On the right side of a soldering robot's head, a wheel and a roller push solder wire. They need a cover that keeps fingers and splashes out and comes off forward to clear a jam.

Datum: the mounting plate's face at the wheel's axis; x right, y up, z forward, in mm.

- Two cross walls, 14 thick, at y 57 and −26, close top and bottom. Each is 69.6 wide about x −1 and 48.8 high.
- Threads facing forward: M3 at x −32 and 30, y 9, on posts 49 high; M4 at x 10.45, y −26.
- M3 thread in the lower wall's left end, z 20.
- An M5 adjusting screw leaves to the right at y 0, z 20.5. Its knob begins at x 40, and it stays in place when the cover comes off.

300 a year.

The cross walls already close top and bottom, so the cover only needs a front and two sides: a U of 1 mm steel DC01, laser-cut and folded twice. It needs no corner joints and no tooling, and is painted.

Inside it is 70 mm wide, which leaves 0.2 mm beside each cross wall. The front rests on the 49 mm posts, so the outside stands 50 mm from the plate. The sides stop 0.5 mm short of the plate and cannot hold the front off its posts. In height it runs from y −42 to 64, flush with the upper wall's top and 9 mm past the lower wall.

The adjusting screw would trap a closed side. A notch 7 mm wide therefore runs from the right side's rear edge to z 24, and the hood slides off past the M5 thread with 1 mm on each side. The other holes match the three M3 threads and the M4 thread.

The part in build123d (millimetres):

```python
"""Right hood."""

from dataclasses import dataclass, replace
from functools import cache
from build123d import *

RIGHT = (1, 0, 0)
BACK = (0, 1, 0)
UP = (0, 0, 1)
DOWN = (0, 0, -1)
SIDES = (-1, 1)
CUT = Mode.SUBTRACT
CLEARANCE = {3: 3.4, 4: 4.5, 5: 5.5, 6: 6.6, 8: 9}
COUNTERBORE = {3: 6.5, 4: 7.5, 5: 9.5, 6: 11, 8: 14}
HOOD_X, HOOD_Y, HOOD_H, HOOD_T = (-37, 35), (-42, 64), 50, 1
WHEEL_D = 20
WIRE_D = 0.9  # the middle of 0.6 to 1.2
WIRE_X = (WHEEL_D + WIRE_D) / 2
WIRE_BAR_Y = (-26, 57)
LEVER_T = 8
LEVER_LOW = 16.5
SCREW_POST = (6, 20)
HOOD_SCREW_Y = 9


def facing(way, at=(0, 0, 0)):
    """A place whose z points along way."""
    return Plane(at, z_dir=way).location


def four(width, height, x=0, y=0):
    """The corners of a rectangle about x, y."""
    return [(x + i * width / 2, y + j * height / 2) for i in SIDES for j in SIDES]


def outline(plane, points):
    """A sketch through points (u, v) or (u, v, corner radius)."""
    with BuildSketch() as sketch:
        with BuildLine():
            Polyline(*[p[:2] for p in points], close=True)
        make_face()
        for u, v, r in (p for p in points if len(p) == 3):
            fillet(sketch.vertices().sort_by_distance((u, v, 0))[0], r)
    return plane * sketch.sketch


def prism(axis, points, start, end, mode=Mode.ADD):
    """An outline in (y, z), (x, z) or (x, y), extruded along X, Y or Z."""
    plane, way = {"X": (Plane.YZ.offset(start), RIGHT), "Y": (Plane.XZ.offset(-start), BACK), "Z": (Plane.XY.offset(start), UP)}[axis]
    extrude(outline(plane, points), amount=end - start, dir=way, mode=mode)


def window(axis, size, at, start, end, r=1, mode=CUT):
    """A rectangle with round corners, through from start to end."""
    a, b, c, d = four(*size, *at)
    prism(axis, [(*p, r) for p in (a, b, d, c)], start, end, mode)


def folded(path, t, r=None):
    """The section of a bent sheet: path is one face, and the metal lies t to its left; r is the inside radius."""
    r, runs = r or t, [(Vector(*b) - Vector(*a)).normalized() for a, b in zip(path, path[1:])]
    near, far = [], []
    for p, a, b in zip(path, [runs[0], *runs], [*runs, runs[-1]]):
        q, turn = Vector(*p) + Vector(-a.Y - b.Y, a.X + b.X) * (t / (1 + a.dot(b))), a.cross(b).Z
        radii = [(), ()] if abs(turn) < 1e-6 else [(r + t,), (r,)] if turn > 0 else [(r,), (r + t,)]
        near.append((*p, *radii[0]))
        far.append((q.X, q.Y, *radii[1]))
    return near + far[::-1]


@dataclass(frozen=True)
class Screws:
    """Like screws. grip: from under the head to the start of the thread they hold in; seats: under each head, z out of the work."""

    kind: str
    d: int
    length: int
    grip: float
    seats: tuple

    @property
    def name(self):
        return f"{self.kind} M{self.d}x{self.length}"

    def at(self, *frames):
        return replace(self, seats=tuple(frame * seat for frame in frames for seat in self.seats))

    def within(self, frame):
        return self.at(frame.inverse())


def screws(kind, d, length, grip, way, points):
    return Screws(f"{kind} screw", d, length, grip, tuple(facing(-Vector(way), p) for p in points))


def sink(seats, d, start, end):
    with Locations(*[seat * Pos(0, 0, -(start + end) / 2) for seat in seats]):
        Cylinder(d / 2, end - start, mode=CUT)


def clear(s, sunk=0):
    """Clearance holes, counterbored by sunk, or countersunk."""
    sink(s.seats, CLEARANCE[s.d], 0, s.grip)
    if sunk:
        sink(s.seats, COUNTERBORE[s.d], -sunk, 0)
    if s.kind == "Countersunk screw":
        with Locations(*s.seats):
            Cone(s.d / 2, 1.15 * s.d, 0.65 * s.d, align=(Align.CENTER, Align.CENTER, Align.MAX), mode=CUT)


HOOD_MIDDLE, HOOD_INSIDE = sum(HOOD_X) / 2, HOOD_X[1] - HOOD_X[0] - 2 * HOOD_T
SCREW_POST_X = [HOOD_MIDDLE + side * (HOOD_INSIDE - SCREW_POST[0] - 2) / 2 for side in SIDES]
HOOD_SCREWS = screws("Button", 3, 6, HOOD_T, DOWN, [(x, HOOD_SCREW_Y, HOOD_H) for x in SCREW_POST_X])
HOOD_SIDE_SCREW = screws("Button", 3, 6, HOOD_T + 0.2, RIGHT, [(HOOD_X[0], WIRE_BAR_Y[0], 20)])
WING_SCREW = screws("Wing", 4, 8, HOOD_T + 0.2, DOWN, [(WIRE_X, 0, HOOD_H)])
WIRE_BARS = [Pos(0, y, 0) for y in WIRE_BAR_Y]
SPRING_H = LEVER_LOW + LEVER_T / 2


@cache
def make_right_hood():
    with BuildPart() as hood:
        prism("Y", folded([(HOOD_X[1], 0.5), (HOOD_X[1], HOOD_H), (HOOD_X[0], HOOD_H), (HOOD_X[0], 0.5)], HOOD_T), *HOOD_Y)
        for row in (HOOD_SCREWS, HOOD_SIDE_SCREW, WING_SCREW.at(WIRE_BARS[0])):
            clear(row)
        window("X", (7, 2 * (SPRING_H + 3.5)), (0, 0), HOOD_X[1] - HOOD_T, HOOD_X[1], 3)
    return hood.part


result = make_right_hood()
```
